- Holds grain above the throat of a hand mill: at least 0.3 litre above the throat's collar.
- Datum: the throat's upright axis and the top of its bead, on which the hopper rests.
- The collar above the bead is 79.6 mm across and 17 mm high; the bead is 83 mm across.
- Two lugs stand opposite each other on the collar, 6 mm wide and 4 mm high, centred 9 mm above the bead and 84 mm across their tips. They are as cast, so their height varies by about 0.7 mm.
- The crank's arm sweeps past as near as 66 mm from the axis.
- It comes off by hand, without tools, and mustn't lift or turn by itself while grinding.
- Wet food and frequent washing. 50,000 a year.

Wet grain and washing point to stainless steel 304. At this volume the shell is drawn from 0.61 mm sheet, trimmed and polished. The neck is 80.8 mm inside, 1.2 mm looser than the collar. Above it the bowl widens to about 110 mm and holds some 0.36 litre; the whole is 59 mm high. The rim is rolled over, which stiffens it and turns the cut edge away from the hand. At 119 mm across it stays about 6 mm clear of the crank at its nearest.

Two L-shaped channels are embossed in the neck. Their mouths drop over the lugs, and a twist brings a ledge under each one. The ledge rises at 10°, so it wedges the neck down on the bead even when the lugs are cast a little high or low. The channels are closed 13.5 mm up, below the collar's top, which keeps grain out of them.

The model, in FreeCAD:

```python
"""Hopper."""

from math import atan2, cos, radians, sin, tan
import FreeCAD as App
import Part
from FreeCAD import Vector

BEAD_Z = 47
LUG_Z = 56
LUG_W = 6
LUG_H = 4
SHEET, NECK_D, NECK_H, BOWL_D, BOWL_Z, MOUTH_D, HOPPER_H = 0.61, 82, 18, 109, 23, 111, 59
RIM_R, RIM_CURL = 1.7, 105  # the rim is rolled over, so that its cut edge points down and inward
CHANNEL_L, CHANNEL_TOP, CHANNEL_PLAY, CHANNEL_OUT = 14, 13.5, 0.6, 2.2  # closed above, below the collar's top
RAMP = 10
LEDGE_PLAY = 0.9


def hopper_side(depth):
    """The arcs (start, middle, end) of the wall's side, from the neck to the rim's cut edge, at a depth in the sheet."""
    top = HOPPER_H - SHEET
    points = [(NECK_D / 2, 0), (NECK_D / 2, NECK_H), (BOWL_D / 2, BOWL_Z), (MOUTH_D / 2, top), (MOUTH_D / 2 + RIM_R, top)]
    headings = [atan2(z1 - z0, x1 - x0) for (x0, z0), (x1, z1) in zip(points, points[1:])]
    bends = []  # centre, radius (negative for a left turn), headings before and after
    for (x, z), a, b, r in zip(points[1:], headings, headings[1:], (2.5, -16, RIM_R)):
        middle, reach = (a + b) / 2, r / cos((b - a) / 2)
        bends.append((x + reach * sin(middle), z - reach * cos(middle), r, a, b))
    bends.append((MOUTH_D / 2 + RIM_R, top - RIM_R, RIM_R, 0, -radians(RIM_CURL)))
    return [
        [Vector(x - (r + depth) * sin(t), 0, z + (r + depth) * cos(t)) for t in (a, (a + b) / 2, b)]
        for x, z, r, a, b in bends
    ]


def channel(grow):
    """The room in an embossed L of the bayonet, or with grow = SHEET all that its outside encloses."""
    w, ledge = LUG_W / 2 + CHANNEL_PLAY + grow, LUG_Z - LUG_H / 2 - BEAD_Z - LEDGE_PLAY - grow
    end, top = -CHANNEL_L - grow, CHANNEL_TOP + grow
    corners = [(w, -3), (w, top), (end, top), (end, ledge + (-end - w) * tan(radians(RAMP))), (-w, ledge), (-w, -3), (w, -3)]
    ell = Part.Face(Part.makePolygon([Vector(x, 0, z) for x, z in corners])).extrude(Vector(0, -NECK_D, 0))
    ell = ell.makeFillet(1.5, [e for e in ell.Edges if e.BoundBox.YLength > NECK_D / 2])
    ell = ell.common(Part.makeCylinder(NECK_D / 2 - SHEET + CHANNEL_OUT + grow, HOPPER_H, Vector(0, 0, -HOPPER_H / 2)))
    front = min(ell.Faces, key=lambda f: f.CenterOfMass.y)
    ell = ell.makeFillet(0.6 + grow, front.Edges)
    return ell.common(Part.makeBox(2 * NECK_D, 2 * NECK_D, HOPPER_H, Vector(-NECK_D, -NECK_D, 0)))


# the outside starts within the neck's sheet, so that the bore stays clear
outside = channel(SHEET).cut(Part.makeCylinder(NECK_D / 2 - SHEET / 2, HOPPER_H))
inside = channel(0)

first = last = Vector(NECK_D / 2, 0, 0)
profile = []
for start, middle, end in hopper_side(0):
    profile += [Part.LineSegment(last, start).toShape(), Part.Arc(start, middle, end).toShape()]
    last = end
for start, middle, end in reversed(hopper_side(SHEET)):
    profile += [Part.LineSegment(last, end).toShape(), Part.Arc(end, middle, start).toShape()]
    last = start
foot = Vector(NECK_D / 2 - SHEET, 0, 0)
profile += [Part.LineSegment(last, foot).toShape(), Part.LineSegment(foot, first).toShape()]
part = Part.Face(Part.Wire(profile)).revolve(Vector(0, 0, 0), Vector(0, 0, 1), 360)

for angle in (0, 180):
    part = part.fuse(outside.rotated(Vector(0, 0, 0), Vector(0, 0, 1), angle))
for angle in (0, 180):
    part = part.cut(inside.rotated(Vector(0, 0, 0), Vector(0, 0, 1), angle))

result = part.removeSplitter()
Part.show(result)
```
